Each folding arm of a small drone must click into place when open and when folded. A spring piece beside the hinge does this by dropping into notches on a turning drum.

- Support: two ledges in one plane, 13.6 mm apart, in a pocket 15.2 mm long and 3.2 mm wide. Between the ledges there is free space behind the piece.
- Drum: radius 3.6 or 4.0 mm, depending on the arm. Its rim is 2.25 mm from the ledge plane, midway between the ledges.
- Notches: 0.45 mm deep, so their floors are at 2.70 mm, with flanks at 35° to the rim. One differs: on the 3.6 mm drum, the notch for the open arm is a straight, deeper slot for wires, 1.3 mm wide at the rim.
- An opening 2.7 mm wide leads to the drum.
- Hold at least 15 mN·m at either drum, with no rattle, and let a hand overcome it.
- It may sit loaded for months.
- 200,000 a year.

The piece is a beam on two ledges, pushed in the middle. I mould it in acetal, which springs back well and slides on other plastics without grease.

It is 15 mm long and 3 mm wide. The nose reaches 2.9 mm from the back, 0.2 mm more than the notch floor, so it is always pressed in and can't rattle. In the wire slot its faces rest on the slot's edges with the tip 0.51 mm below the rim, which still leaves it pressed in by 0.14 mm. Riding over the rim bends it 0.65 mm.

At 1 mm thick in the middle, strain is 6 x 1 x 0.65 / 13.6² = 2.1% for a moment and 0.65% at rest, which limits creep. The ends thin to 0.8 mm, where there is little bending. The estimated push is 7 N at the rim. On 35° flanks with friction of 0.2, that holds 7 x 1.05 x 3.6 = 26 mN·m on the smaller drum. The nose is 2 mm wide and has the same 35° faces.

The model, in CadQuery:

```python
"""Detent leaf. Its back lies on y = 0, and its nose points to +y."""

import math
import cadquery as cq

LEAF_L = 15
LEAF_W = 3
LEAF_T = 1
LEAF_END = 0.8
LEAF_NOSE = 2.9
NOSE_W = 2
RAMP = 35


def tan(degrees):
    return math.tan(math.radians(degrees))


side = LEAF_NOSE - NOSE_W / 2 * tan(RAMP)
result = (
    cq.Workplane("XY")
    .polyline([(-LEAF_L / 2, 0), (LEAF_L / 2, 0), (LEAF_L / 2, LEAF_END), (NOSE_W / 2, LEAF_T), (NOSE_W / 2, side), (0, LEAF_NOSE),
               (-NOSE_W / 2, side), (-NOSE_W / 2, LEAF_T), (-LEAF_L / 2, LEAF_END)])
    .close()
    .extrude(LEAF_W / 2, both=True)
)
```
